- Input of a robot's wrist reducer, driven by a toothed belt at up to 2,700 rpm.
- Datum: the reducer's input face, z into the reducer.
- Belt: HTD, 3 mm pitch, 6 mm wide, centred at z −14. The motor's pulley has 36 teeth, and the ratio is 1:1.
- Double-row bearing 12 × 21 × 7 from z −7 to 0. Its housing ends at z −8 with an 18 mm hole.
- A 2.5 mm spacer ring follows, then the wave generator: 8 mm bore, 2 mm keyway, 8.5 mm deep, with an end wall for an M3 screw.
- A cover leaves room to z −21.
- Peak torque 0.66 N m, belt pull about 100 N, thrust up to 45 N either way.
- 500 a year.

A separate pulley needs a hub of about 6 mm for its set screw. Inward it would hit the bearing. Outward it would reach z −24, past the cover. So pulley and shaft are one piece, 28.7 mm long.

The 36 grooves run from z −18 to −10, with a 38 mm flange on the inner side, 1 mm clear of the housing. A 14.4 mm shoulder passes the 18 mm hole and meets the bearing's inner ring, which is pressed on a 12.01 mm seat.

Thrust goes through a clamped stack: an M3 screw in the shaft's end pulls wave generator, spacer and inner ring against the shoulder. Seat and shaft each end 0.3 mm short, so that the stack is clamped and not the shaft.

The key sees 0.66 N m / 4 mm = 165 N on 1.2 × 4 mm, or 34 MPa. 7075-T6 bears that. It is turned, the grooves and key seat are milled, and anodising hardens the teeth.

The part in build123d (millimetres):

```python
"""J5 pulley shaft."""

import math
from functools import cache
from typing import NamedTuple
from build123d import *

STOCK = 2
LEAD_IN = 0.5
BEARING_GRIP = 0.01
PITCH = {3: 0.5, 4: 0.7, 5: 0.8, 6: 1.0, 8: 1.25, 12: 1.0}
FORK_RIM = 56.5
J5_INPUT_BEARING = (12, 21, 7)


class Frame(NamedTuple):
    """The flange and shaft of a servo motor."""
    side: float
    corner_d: float
    flange_t: float
    pcd: float
    pilot: float
    shaft: float
    shaft_l: float
    key: float
    rotor_d: float
    screw: int
    seal: tuple


class Belt(NamedTuple):
    """An HTD belt with its teeth, and the groove of its pulleys."""
    width: float
    pitch_line: float
    back: float
    tooth_r: float
    tooth_h: float
    root_r: float
    depth: float
    flank: float
    tip_r: float


class Pulley(NamedTuple):
    """A toothed pulley with one flange and a hub."""
    pitch: float
    teeth: int
    width: float
    flange_d: float
    flange_t: float
    hub_d: float
    hub_l: float
    bore: float
    key: float
    set_screw: int


FRAME_40 = Frame(40, 54, 5, 46, 30, 8, 25, 3, 19, 3, (16, 4))
WRIST_PULLEY = Pulley(3, 36, 8, 38, 1, 20, 6, 8, 3, 3)
BELT = {5: Belt(9, 0.57, 1.7, 1.49, 2.06, 1.65, 2.16, 6, 0.48), 3: Belt(6, 0.38, 1.2, 0.87, 1.17, 0.91, 1.28, 14, 0.26)}  # HTD 5M and 3M, ISO 13050
GEAR_SPIGOT_L = 2.5
J5_SHAFT_END = 11
J5_BELT_Y = 70.5
X = Vector(1, 0, 0)
Z = Vector(0, 0, 1)


def facing(at, way):
    """The plane through a point that looks along a way; its y points up where it can."""
    way = Vector(way).normalized()
    return Plane(Vector(at), x_dir=X if abs(way.Z) > 0.999 else Z.cross(way), z_dir=way)


def polar(r, angle):
    return r * math.cos(math.radians(angle)), r * math.sin(math.radians(angle))


def spans(circles):
    """An outline is a list of circles (x, y, r), anticlockwise, joined by tangents; r < 0 is hollow. Gives each circle's arc: the headings in and out."""
    headings = []
    for (x0, y0, r0), (x1, y1, r1) in zip(circles, [*circles[1:], circles[0]]):
        headings.append(math.atan2(y1 - y0, x1 - x0) - math.asin((r1 - r0) / math.hypot(x1 - x0, y1 - y0)))
    turns = [(b - a + math.pi / 2) % math.tau - math.pi / 2 if c[2] >= 0 else -((a - b) % math.tau) for a, b, c in zip([headings[-1], *headings], headings, circles)]
    return [(out - turn, out) for out, turn in zip(headings, turns)]


def on_circle(circle, heading):
    x, y, r = circle
    return x + r * math.sin(heading), y - r * math.cos(heading)


def outline(circles, plane=Plane.XY):
    """The face that an outline encloses."""
    if len(circles) == 1:
        return Face(Wire.make_circle(circles[0][2], plane.shift_origin(plane.from_local_coords(circles[0][:2]))))
    arcs = [[plane.from_local_coords(on_circle(c, h)) for h in (a, (a + b) / 2, b)] for c, (a, b) in zip(circles, spans(circles))]
    rim = []
    for arc, after in zip(arcs, [*arcs[1:], arcs[0]]):
        if (arc[0] - arc[2]).length > 1e-6:
            rim.append(Edge.make_three_point_arc(*arc))
        rim.append(Edge.make_line(arc[2], after[0]))
    return Face(Wire(rim))


def revolved(points, plane=Plane.XY):
    """A solid of revolution about the plane's normal, from points (r, height), or (r, height, radius) where it is rounded."""
    spots = [plane.from_local_coords((r, 0, h)) for r, h, *_ in points]
    section_face = Face(Wire.make_polygon(spots))
    for spot, (_, _, *radius) in zip(spots, points):
        if any(radius):
            section_face = section_face.fillet_2d(*radius, section_face.vertices().sort_by_distance(spot)[:1])
    return Solid.revolve(section_face, 360, Axis(plane.origin, plane.z_dir))


class Holes(NamedTuple):
    """Equal holes: their mouths, the way out of the face, and whether they are drilled, tapped or reamed."""
    spots: list
    way: Vector
    d: float
    depth: float
    kind: str = "drill"
    blind: bool = False
    counterbore: tuple = (0, 0)
    countersink: float = 0

    @property
    def drill_d(self):
        return {"drill": self.d, "tap": round(self.d - PITCH.get(self.d, 0), 1), "ream": round(self.d - 0.2, 1)}[self.kind]

    @property
    def full_depth(self):
        """How deep the tap or reamer goes."""
        return self.depth + (0 if self.blind else 2.2 * PITCH[self.d] if self.kind == "tap" else 0.6)

    @property
    def drill_depth(self):
        """How deep the drill's full diameter goes."""
        return self.full_depth + ({"drill": 0, "tap": 3 * PITCH.get(self.d, 0), "ream": 1}[self.kind] if self.blind else 0)


class Seat(NamedTuple):
    """A bored seat with a lead-in."""
    at: Vector
    way: Vector
    d: float
    depth: float
    blind: bool = False


class Pad(NamedTuple):
    """A milled face: all that stands on it within its outline is cut away."""
    plane: Plane
    circles: list
    rise: float = 2 * STOCK


def both(size):
    return -size, size


def tapped(spots, way, screw, depth, blind=True):
    return Holes(spots, way, screw, depth, "tap", blind)


def removed(feature):
    """The solids that a pad, a seat or a pattern of holes takes away."""
    if isinstance(feature, Pad):
        return [Solid.extrude(outline(feature.circles, feature.plane), feature.plane.z_dir * feature.rise)]
    r = feature.d / 2
    if isinstance(feature, Seat):
        depth = feature.depth + (0 if feature.blind else 0.5)
        return [revolved([(0, 0), (r + LEAD_IN, 0), (r, -LEAD_IN), (r, -depth), (0, -depth)], facing(feature.at, feature.way))]
    core, (bore_d, bore_depth), sink = feature.drill_d / 2, feature.counterbore, feature.countersink / 2
    mouth = [(0, 0), (bore_d / 2, 0), (bore_d / 2, -bore_depth), (r, -bore_depth)] if bore_d else [(0, 1), (sink + 1, 1), (r, r - sink)] if sink else [(0, 0), (r, 0)]
    end = [(core, -feature.full_depth), (core, -feature.drill_depth)] if feature.drill_depth > feature.full_depth else []
    tip = (0, -feature.drill_depth - core / math.tan(math.radians(59)))
    return [revolved([*mouth, (r, -feature.full_depth), *end, tip], facing(spot, feature.way)) for spot in feature.spots]


def cut(*features):
    """Cuts pads, then seats and holes, into the part that is being built."""
    for kinds in (Pad, (Seat, Holes)):
        if solids := [solid for feature in features if isinstance(feature, kinds) for solid in removed(feature)]:
            add(solids, mode=Mode.SUBTRACT)


def turned(points):
    """Revolves a section about z in the part that is being built."""
    revolve(Face(Wire.make_polygon([(r, 0, h) for r, h in points])), Axis.Z)


def joined(outside, inside):
    return outside + inside[::-1]


def tip_radius(pulley):
    return pulley.pitch * pulley.teeth / math.tau - BELT[pulley.pitch].pitch_line


def groove(pulley):
    """The HTD groove on the x axis, as circles: a rounded tip, the root and the next tip; its flanks flare between them."""
    form, tip = BELT[pulley.pitch], tip_radius(pulley)
    root, reach = tip - form.depth + form.root_r, form.root_r + form.tip_r
    angle = math.radians(form.flank) + math.asin((reach - root * math.sin(math.radians(form.flank))) / (tip - form.tip_r))
    x, y = polar(tip - form.tip_r, math.degrees(angle))
    return [(x, -y, form.tip_r), (root, 0, -form.root_r), (x, y, form.tip_r)]


def teeth_outline(pulley):
    return [(*tuple(Vector(x, y).rotate(Axis.Z, 360 * k / pulley.teeth))[:2], r) for k in range(pulley.teeth) for x, y, r in groove(pulley)]


def toothed_rim(pulley, start):
    """Puts the teeth in place of the plain rim of the part that is being built."""
    plane, tip = Plane.XY.offset(start), tip_radius(pulley)
    core = outline([(0, 0, tip - BELT[pulley.pitch].depth - 0.5)], plane)
    extrude(outline([(0, 0, tip + 1)], plane) - core, pulley.width, dir=Z, mode=Mode.SUBTRACT)
    extrude(outline(teeth_outline(pulley), plane) - core, pulley.width, dir=Z)


def pulley_shaft_section():
    """The J5 pulley is one with its shaft: the reducer's input face is at 0, the shaft's end at the top."""
    c, r, seat, tip, flange = LEAD_IN, FRAME_40.shaft / 2, (J5_INPUT_BEARING[0] + BEARING_GRIP) / 2, tip_radius(WRIST_PULLEY), WRIST_PULLEY.flange_d / 2
    end, shoulder, teeth = J5_SHAFT_END - 0.3, J5_BEARING_Z, J5_TEETH_Z + WRIST_PULLEY.width
    outside = [(r - c, end), (r, end - c), (r, GEAR_SPIGOT_L - 0.3), (seat - c, GEAR_SPIGOT_L - 0.3), (seat, GEAR_SPIGOT_L - 0.3 - c), (seat, shoulder), (seat + 1.2, shoulder),
               (seat + 1.2, teeth + WRIST_PULLEY.flange_t), (flange, teeth + WRIST_PULLEY.flange_t), (flange, teeth), (tip, teeth), (tip, J5_TEETH_Z)]
    return outside, [(0, end), (0, J5_TEETH_Z)]


J5_BEARING_Z, J5_TEETH_Z = -J5_INPUT_BEARING[2], FORK_RIM - J5_BELT_Y - WRIST_PULLEY.width / 2
J5_KEY, J5_KEY_SINK = (2, 6), 1.2  # DIN 6885 A
J5_KEY_AT = Plane((FRAME_40.shaft / 2 - J5_KEY_SINK, 0, (GEAR_SPIGOT_L + J5_SHAFT_END) / 2), x_dir=Z, z_dir=X)
J5_KEY_OUTLINE = [(x, 0, J5_KEY[0] / 2) for x in both((J5_KEY[1] - J5_KEY[0]) / 2)]
j5_key_seat = Pad(J5_KEY_AT, J5_KEY_OUTLINE, J5_KEY_SINK)
j5_shaft_hole = tapped([Z * pulley_shaft_section()[0][0][1]], Z, 3, 6)


@cache
def make_pulley_shaft():
    with BuildPart() as shaft:
        turned(joined(*pulley_shaft_section()))
        toothed_rim(WRIST_PULLEY, J5_TEETH_Z)
        cut(j5_key_seat, j5_shaft_hole)
    return shaft.part


result = make_pulley_shaft()
```
